A drone's propulsion motor has to be fixed to a light wooden frame inside the hull. All positions are from the motor's axis.

- Motor: 35 mm in diameter, 115 g, overhanging 36 mm. Four M3 threads, 5.5 mm deep, at (±12.5, 0) and (0, ±9.5).
- Frame: 3 mm plywood, with 3.4 mm holes at (±18, ±11). At the four motor-screw positions it has 7 mm openings.
- Peak torque 0.45 N m; flight loads to 4 g. Propeller thrust is taken elsewhere.
- The motor's end gets hot at full power. Air around it is -10 to +40 °C.
- The motor must come off the frame as a unit.
- Quantity: 20 a year.

Screwed straight to plywood, a hot motor would work loose as the wood gives under the screw heads. A metal plate between them gives the motor a hard, flat seat and spreads its load to four screws set wider apart.

It is a flat shape, so I cut it from 2 mm 7075-T6 sheet with all its holes in one pass, then tumble the edges. The frame screws sit 21 mm from the axis, so 0.45 N m puts only about 5 N on each.

With 2 mm of plate, an M3 × 6 screw enters the motor by 4 mm and stops short of the 5.5 mm thread's end. The heads lie in the frame's 7 mm openings, so the plate still rests flat on the wood.

The outline is 44 × 30 mm, which leaves 4 mm from each frame screw's centre to the edge. There is a 9 mm hole in the middle.

CAD program (FreeCAD, mm):

```python
"""Motor plate."""

import FreeCAD as App
import Part
from FreeCAD import Vector

PLATE_T = 2
PLATE_SCREWS = (36, 22)
MOTOR_CROSS = (25, 19)


def about(size, middle=0):
    return middle - size / 2, middle + size / 2


MOTOR_HOLES = [(x, 0) for x in about(MOTOR_CROSS[0])] + [(0, y) for y in about(MOTOR_CROSS[1])]  # M3 on the usual 19 x 25 cross
SCREW_HOLES = [(x, y) for x in about(PLATE_SCREWS[0]) for y in about(PLATE_SCREWS[1])]

length, width = PLATE_SCREWS[0] + 8, PLATE_SCREWS[1] + 8
plate = Part.makeBox(length, width, PLATE_T, Vector(-length / 2, -width / 2, 0))
plate = plate.makeFillet(4, [e for e in plate.Edges if e.BoundBox.ZLength > PLATE_T / 2])

holes = [Part.makeCylinder(4.5, PLATE_T + 2, Vector(0, 0, -1))]
for x, y in MOTOR_HOLES + SCREW_HOLES:
    holes.append(Part.makeCylinder(3.4 / 2, PLATE_T + 2, Vector(x, y, -1)))

result = plate.cut(holes)
Part.show(result)
```
